Station cards in the floor are read by a 125 kHz reader under a small automatic vehicle. Steel close to its coil shortens its range, so the floor plate has an opening of 120 × 100 mm round it. This part carries the reader in that opening.

Datum: the opening's centre at the plate's top face, with x along the 120 mm.
- The plate is 2.66 mm thick and has 4.5 mm holes at x ±71, y 0. Where y is below −25, it is cut away to x ±100.
- The reader's body is 70 × 50 mm, with corners of 2 mm radius, and 18 mm high. Its ears are 3 mm thick, with screw holes at x ±42, y 0.
- The ears' upper faces lie at z 0, and the body rises 15 mm from there. The reader must come out downward.

It weighs 70 g; allow for 5 g shocks. There is free room to x ±99, y ±41 and z 90. Fixings are M4 × 10 from below. 200 a year.

The frame must bridge 120 mm without bringing metal near the coil. A flat piece of acetal does it, laser cut, drilled and tapped.

It measures 160 × 66 mm and rests 20 mm on the plate at each end, over 58 mm of its width. A 71 × 51 mm opening lets the reader's body through with 0.5 mm all round, while its ears press against the underside. Two screws free it downward.

Strength hardly matters: at 5 g the reader pulls with 3.4 N, and the two strips beside it, 7.5 × 8 mm each, see under 1 MPa. The threads set the thickness. A 10 mm screw loses 3 mm in the reader's ear, and 8 mm of acetal takes the remaining 7 mm without the tip showing. The frame's own screws lose 2.66 mm in the plate, and their remaining 7.34 mm stay within the acetal too.

All four holes are tapped M4 in the plastic, so no nuts add steel.

The model, in FreeCAD:

```python
"""Reader frame. It bridges the floor plate's bay and keeps steel away from the reader's coil. Tapped M4."""

import FreeCAD as App
import Part
from FreeCAD import Vector

READER_SIZE = (70, 50, 18)
READER_SCREW_X = 42
READER_PLAY = 0.5
READER_FRAME, READER_FRAME_SCREW_X = (160, 66, 8), 71
SIDES = (1, -1)


def rounded_box(length, width, height, radius):
    box = Part.makeBox(length, width, height, Vector(-length / 2, -width / 2, 0))
    upright = [e for e in box.Edges if abs(e.CenterOfMass.z - height / 2) < 1e-6]
    return box.makeFillet(radius, upright)


frame = rounded_box(*READER_FRAME, 8)
window = rounded_box(READER_SIZE[0] + 2 * READER_PLAY, READER_SIZE[1] + 2 * READER_PLAY, READER_FRAME[2], 2)
holes = [
    Part.makeCylinder(4 / 2, READER_FRAME[2], Vector(s * x, 0, 0))
    for x in (READER_SCREW_X, READER_FRAME_SCREW_X)
    for s in SIDES
]
frame = frame.cut([window] + holes)

result = frame
Part.show(result)
```
